Each torch carriage needs a lid over its lifter that runs on backward to carry hoses and cables. Datum: the top edge and back face of a vertical plate, 12 thick and 136 wide.

- In front, the lid closes a cover 136 wide that reaches 148 forward, with 4.5 mm corners.
- M5 threads in the plate's edge: ±52, 6 forward.
- 25 mm grommet holes: at −36, 0 and +36, 128 forward; and at +30, 76 back.
- Junction box: M4 at ±46, 118 back.
- Cable chain bracket: M4 at ±24, at 157.5 and 197.5 back on one carriage, 237.5 and 277.5 on the other.
- The chain pulls down with 50 N, up to 452 back.
- On one carriage a motor's side stands 70 left of centre, from 277 back.
- One part for both carriages; 120 a year.

The chain hangs far behind the plate: 50 N × 0.452 m = 22.6 N m. A flat 4 mm sheet would sag about 5 mm at its rear end and shake at every stop.

So the rear 296 mm is folded into a channel from 4 mm S235. Its two side gussets are 92 mm deep at the plate and taper to 22 mm. Their front edges bear on the plate's back, 88 mm below the lid, with about 257 N between them.

The channel is 136 mm wide outside, in line with the plate, which leaves 2 mm to the motor. Small notches end the folds where the flat lid begins. The lid runs 148 mm forward, with corners that match the cover.

Both sets of bracket holes are tapped in every shelf, so one part fits either carriage. Laser cutting and two folds need no special tools.

CAD program (CadQuery, mm):

```python
"""Shelf."""

import cadquery as cq

SIDES = (-1, 1)
CLEAR = {3: 3.4, 4: 4.5, 5: 5.5, 6: 6.6, 8: 9, 10: 11, 12: 13.5}  # ISO 273 clearance holes
PLATE_T = 12
GUIDE_SEAT_T = 19.5
TRAY_Y = 360
LANE = 40
CARRIAGE_W = 136
HOOD_Y = -148
HOOD_T = 1.5
HOOD_R = 3
SHELF_L, SHELF_T, GUSSET_ROOT, GUSSET_TIP, SHELF_SCREW_X = 296, 4, 92, 22, 52
HOSE_HOLE_Y = -128
LEAD_HOLE = (30, 76)
LEAD_GROMMET = (25, 19)
VALVE_XS = (-36, 0, 36)
BOX_Y = 118
BOX_SCREW_X = 46
BRACKET_LANE = 230
BRACKET_HOLES = [(a * 24, y) for a in SIDES for y in (15, 55)]
PROFILE_RAIL_H = 33  # guide rail with its sliding block, from the rail's underside to the plate's back
CARRIAGE_Y = -GUIDE_SEAT_T - PROFILE_RAIL_H
BRACKET_YS = [TRAY_Y + a * LANE - CARRIAGE_Y - BRACKET_LANE for a in SIDES]

w, low = CARRIAGE_W / 2, SHELF_T - GUSSET_ROOT

# bent sheet with tapering gussets
inside = (
    cq.Workplane("XY")
    .box(2 * (w - SHELF_T), SHELF_L, -low, centered=(True, False, False))
    .edges("|Y and >Z")
    .fillet(SHELF_T)
    .translate((0, 0, low))
)
channel = (
    cq.Workplane("YZ")
    .polyline([(0, low), (SHELF_L, SHELF_T - GUSSET_TIP), (SHELF_L, SHELF_T), (0, SHELF_T)])
    .close()
    .extrude(w, both=True)
    .edges("|Y and >Z")
    .fillet(2 * SHELF_T)
    .cut(inside)
)

# flat tongue under the hood, with relief notches at the bends
half = [(w - 10, 0), (w - 10, -5), (w, -5), (w, HOOD_Y)]
tongue = (
    cq.Workplane("XY")
    .polyline(half + [(-x, y) for x, y in half[::-1]])
    .close()
    .extrude(SHELF_T)
    .edges("|Z and <Y")
    .fillet(HOOD_R + HOOD_T)
    .edges("|Z")
    .edges(cq.selectors.BoxSelector((-w + 9, -6, -1), (w - 9, -4, SHELF_T + 1)))
    .fillet(1.5)
)

shelf = (
    channel.union(tongue)
    .faces(">Z")
    .workplane(origin=(0, 0, SHELF_T))
    .pushPoints([LEAD_HOLE, *[(x, HOSE_HOLE_Y) for x in VALVE_XS]])
    .hole(LEAD_GROMMET[0])
    .pushPoints([(a * SHELF_SCREW_X, -PLATE_T / 2) for a in SIDES])
    .hole(CLEAR[5])
    .pushPoints([(a * BOX_SCREW_X, BOX_Y) for a in SIDES])
    .hole(4)
    .pushPoints([(x, start + y) for start in BRACKET_YS for x, y in BRACKET_HOLES])
    .hole(4)
)

result = shelf
```
